Belts and a turning carrier run inside an eight-sided robot housing. Design the front half of its skin, which keeps fingers out and comes off for service. Sizes in mm; x and y from the main axis, front at −y, heights from the bottom plate.

- Top and bottom plates are 425.5 apart. Their rims run through (−169, 0), (−169, −55), (−97, −110), (64, −110), (108, −55), (108, 0); the skin must lie flush with them.
- A rear half meets it at y = 0.
- Front upright: outer face at y −109, M4 threads at x −62 and 48, heights 10 and 415.5.
- Side posts: outer faces at x −168 and 107, M4 threads at y −36 (left) and −46 (right), heights 16, 206 and 396.
- Connector recess in the upright: 94 x 70, corner radius 8, centre x −4, height 215.5; it stays open.
- Clean room, wiped with isopropanol; nothing may flake off.
- Quantity: 150 a year.

Uprights and posts stand 1 mm inside the plates' rims, so a 1 mm skin comes out flush. I cut it from 304 stainless by laser and fold it on the brake. Passivated stainless needs no paint that could flake under wiping, and at 1 mm it is nearly three times as stiff as aluminium.

Four upright bends follow the octagon and stiffen the sheet. Both ends run straight back along y, so once its screws are out the cover pulls off forward without being sprung open.

It is 424 mm high, which leaves 0.5 mm at the bottom plate and 1 mm at the top one. At the seam it stops 0.25 mm short of the middle. These gaps take up the folding errors, and are far too narrow for a finger.

Ten Ø4.5 holes give the M4 screws some play for the same reason. The window is 95 x 71 mm, 0.5 mm larger all round than the recess behind it, so its edge doesn't cover the opening if the sheet sits slightly off.

The part in build123d (millimetres):

```python
"""Front cover."""

from build123d import *

CLEAR = {3: 3.4, 4: 4.5, 5: 5.5, 6: 6.6, 8: 9}
LEFT_X, RIGHT_X, FACE_Y, SIDE_Y = -169, 108, 110, 55
FACE_X = (-97, 64)
OCTAGON = [(FACE_X[0], -FACE_Y), (FACE_X[1], -FACE_Y), (RIGHT_X, -SIDE_Y), (RIGHT_X, SIDE_Y),
           (FACE_X[1], FACE_Y), (FACE_X[0], FACE_Y), (LEFT_X, SIDE_Y), (LEFT_X, -SIDE_Y)]
HOUSING_H, BOTTOM_T, TOP_T = 443, 7.5, 10
TOP_Z = HOUSING_H - TOP_T
FRAME_H = TOP_Z - BOTTOM_T
COVER_T, COVER_GAP = 1, 0.5
UPRIGHT_X = -7
LEFT_POST_Y = 36
RIGHT_POST_Y = 46
COVER_SCREW_X = 55
FACE_SCREW_H = (10, FRAME_H - 10)  # above the bottom plate
SIDE_SCREW_H = [16 + k * 190 for k in range(3)]
WINDOW_X, WINDOW_Z, WINDOW_W, WINDOW_H, WINDOW_R = -4, 223, 94, 70, 8
FRONT = Rot(90, 0, 0)
BACK = Rot(-90, 0, 0)
RIGHT = Rot(0, 90, 0)
LEFT = Rot(0, -90, 0)
BELOW = (Align.CENTER, Align.CENTER, Align.MAX)


def drill(places, d, depth):
    with Locations(*places):
        Cylinder(d / 2, depth, align=BELOW, mode=Mode.SUBTRACT)


def cover(side):
    """Half of the housing's skin, with z = 0 on the bottom plate; side is -1 in front."""
    with BuildPart() as skin:
        with BuildSketch(Plane.XY.offset(COVER_GAP)) as outline:
            Polygon(*OCTAGON, align=None)
            fillet(outline.vertices(), 2 * COVER_T)
            offset(amount=-COVER_T, mode=Mode.SUBTRACT)
            with Locations((0, side * (FACE_Y + COVER_GAP / 2))):
                Rectangle(-3 * LEFT_X, 2 * FACE_Y, mode=Mode.INTERSECT)
        extrude(amount=FRAME_H - 3 * COVER_GAP)
        drill(face_screws(side) + side_screws(side), CLEAR[4], COVER_T)
    return skin.part


def side_screws(side):
    return [Pos(x, side * y, h) * way for x, y, way in ((LEFT_X, LEFT_POST_Y, LEFT), (RIGHT_X, RIGHT_POST_Y, RIGHT)) for h in SIDE_SCREW_H]


def face_screws(side):
    return [Pos(UPRIGHT_X + i * COVER_SCREW_X, side * FACE_Y, h) * (BACK if side > 0 else FRONT) for i in (-1, 1) for h in FACE_SCREW_H]


with BuildPart() as skin:
    add(cover(-1))
    with BuildSketch(Plane(Pos(WINDOW_X, -FACE_Y, WINDOW_Z - BOTTOM_T) * FRONT)):
        RectangleRounded(WINDOW_W + 1, WINDOW_H + 1, WINDOW_R + 0.5)
    extrude(amount=-COVER_T, mode=Mode.SUBTRACT)

result = skin.part
```
